This shaft carries a welding robot's forearm and rolls it about its own length. Distances run back from the forearm's joint face.

The forearm has a 78 mm pilot bore, 4 deep, and six M6 screws on an 88 circle, at 48° steps from 60° to 300°. A lip seal for 85 mm runs at 19 to 28. Bearings of 80 bore sit at 34 to 44 and 77 to 87, with a gear wheel between them, driven by a key 6 wide. A nut at 87 to 104 preloads the lot.

Through the middle pass a 52 mm tube and, beside it, two 6.5 mm cable bundles; a plastic mouth ring must clip in at the rear, by a barb 72.8 mm across at 96 to 99. A fixed 18 mm buffer at radius 61, at 264° when the roll is at zero and 2 to 18 back, has to stop the roll at 160° each way. The fixed cover behind the flange has a notch at 0°, from radius 54 to 62; the shaft needs one that lines up with it when the roll is at zero. Peak torque is 39 Nm, bending 180 Nm. Yearly need: 800.

The cables set the bore. At 72 mm it leaves 10 mm round the tube, enough for the 6.5 mm bundles to lie loose. With the 80 mm bearings that makes a 4 mm wall, and 180 Nm bends it with only 10 MPa.

The thin spots need more care. The key seat is 2.5 mm deep and leaves 1.5 mm, so I use a low key, 4 mm high and 25 long. At 39 Nm its sides carry about 34 MPa.

I turn the shaft from 42CrMo4 tube. It has an M80 × 2 thread at the rear, a step to 85 mm that takes the preload and carries the seal, and a flange of 102 mm. The flange is 16.5 mm thick, for M6 threads 12 deep. Two 8 mm holes in its rim, 16° apart, take pins that strike the buffer, one for each direction. A groove in the bore near the rear end catches the mouth ring.

CAD program (CadQuery, mm):

```python
"""Hollow shaft. Its rear end is at z = 0 and z runs forward, so the forearm's joint face is at z = 106."""

import math
import cadquery as cq

SLIP = 0.04
REAMER_UNDER = 0.02
PITCH = {6: 1}
NOTCH_W, NOTCH_DEPTH = 3, 1.5  # sync marks: at each axis two of them line up at zero, where the turn counters are set
WRIST_STOP_PIN, WRIST_STOP_SEAT = 8, 10
ROLL_STOP_ANGLE = 264
ROLL_STOP_SPREAD = 8
ROOT_BACK = -162
ROOT_PCD = 88
ROOT_BORE = 72
ROOT_PILOT = 78
ROLL_BEARING = (80, 100, 10)
ROLL_SEAL = (85, 100, 9)


def polar(r, angle):
    return r * math.cos(math.radians(angle)), r * math.sin(math.radians(angle))


FRONT_BEARING_Y = -128
ROOT_HOLES = [polar(ROOT_PCD / 2, a) for a in range(60, 301, 48)]

SHAFT_Y = -56
SHAFT_THREAD = 16
SHAFT_FLANGE_D = 102
KEY = (6, 4, 25)
KEY_DEPTH = 2.5
KEY_Z = 43
SHAFT_FACE = SHAFT_Y - ROOT_BACK
BARB_D, BARB_START, BARB_END, BARB_ROOM = ROOT_BORE + 0.8, 7, 10, 0.2  # the mouth ring snaps into a groove in the shaft's bore
CHAMFER = 0.5

# heights of the shoulders
relief_end = SHAFT_THREAD + 4
seal_start = SHAFT_Y - FRONT_BEARING_Y
flange_start = SHAFT_FACE - 16.5
front = SHAFT_FACE + 3

# diameters and heights, up the outside and back down the bore
c, d = CHAMFER, 2 * CHAMFER
pilot_d = ROOT_PILOT - SLIP
groove_d = BARB_D + BARB_ROOM
HOLLOW_SHAFT = [
    (ROLL_BEARING[0] - d, 0), (ROLL_BEARING[0], c),
    (ROLL_BEARING[0], SHAFT_THREAD - c), (ROLL_BEARING[0] - d, SHAFT_THREAD),
    (77, SHAFT_THREAD), (77, relief_end),
    (ROLL_BEARING[0] - d, relief_end), (ROLL_BEARING[0], relief_end + c),
    (ROLL_BEARING[0], seal_start),
    (ROLL_SEAL[0] - d, seal_start), (ROLL_SEAL[0], seal_start + c),
    (ROLL_SEAL[0], flange_start),
    (SHAFT_FLANGE_D - d, flange_start), (SHAFT_FLANGE_D, flange_start + c),
    (SHAFT_FLANGE_D, SHAFT_FACE - c), (SHAFT_FLANGE_D - d, SHAFT_FACE),
    (pilot_d, SHAFT_FACE),
    (pilot_d, front - c), (pilot_d - d, front),
    (ROOT_BORE + d, front), (ROOT_BORE, front - c),
    (ROOT_BORE, BARB_END + BARB_ROOM), (groove_d, BARB_END + BARB_ROOM),
    (groove_d, BARB_START - BARB_ROOM), (ROOT_BORE, BARB_START - BARB_ROOM),
    (ROOT_BORE, c), (ROOT_BORE + d, 0),
]

piece = (
    cq.Workplane("XZ")
    .polyline([(diameter / 2, z) for diameter, z in HOLLOW_SHAFT])
    .close()
    .revolve(360, (0, 0, 0), (0, 1, 0))
)

# upper arm screws
piece = (
    piece.copyWorkplane(cq.Workplane("XY", origin=(0, 0, SHAFT_FACE)))
    .pushPoints(ROOT_HOLES)
    .cboreHole(6 - PITCH[6], 6, 12, 12 + 3 * PITCH[6])
)

# key seat
key_seat = (
    cq.Workplane("YZ", origin=(ROLL_BEARING[0] / 2 - KEY_DEPTH, 0, KEY_Z))
    .rect(KEY[0], KEY[2])
    .extrude(KEY_DEPTH + 1)
    .edges("|X")
    .fillet(2.9)
)
piece = piece.cut(key_seat)

# sync mark
sync_mark = (
    cq.Workplane("YZ", origin=(SHAFT_FLANGE_D / 2 - NOTCH_DEPTH, 0, SHAFT_FACE - 19 + 10 / 2))
    .slot2D(10 + NOTCH_W, NOTCH_W, 90)
    .extrude(NOTCH_DEPTH + 0.5)
)
piece = piece.cut(sync_mark)

# two pins in the flange meet the roll's buffer
pin_d = WRIST_STOP_PIN - REAMER_UNDER
for side in (-1, 1):
    angle = ROLL_STOP_ANGLE - 180 + side * ROLL_STOP_SPREAD
    seat = cq.Plane(
        origin=(*polar(SHAFT_FLANGE_D / 2, angle), SHAFT_FACE - 9),
        xDir=(0, 0, 1),
        normal=(*polar(1, angle), 0),
    )
    piece = (
        piece.copyWorkplane(cq.Workplane(seat))
        .pushPoints([(0, 0)])
        .cboreHole(round(pin_d - 0.2, 1), pin_d, WRIST_STOP_SEAT, WRIST_STOP_SEAT + 1)
    )

result = piece
```
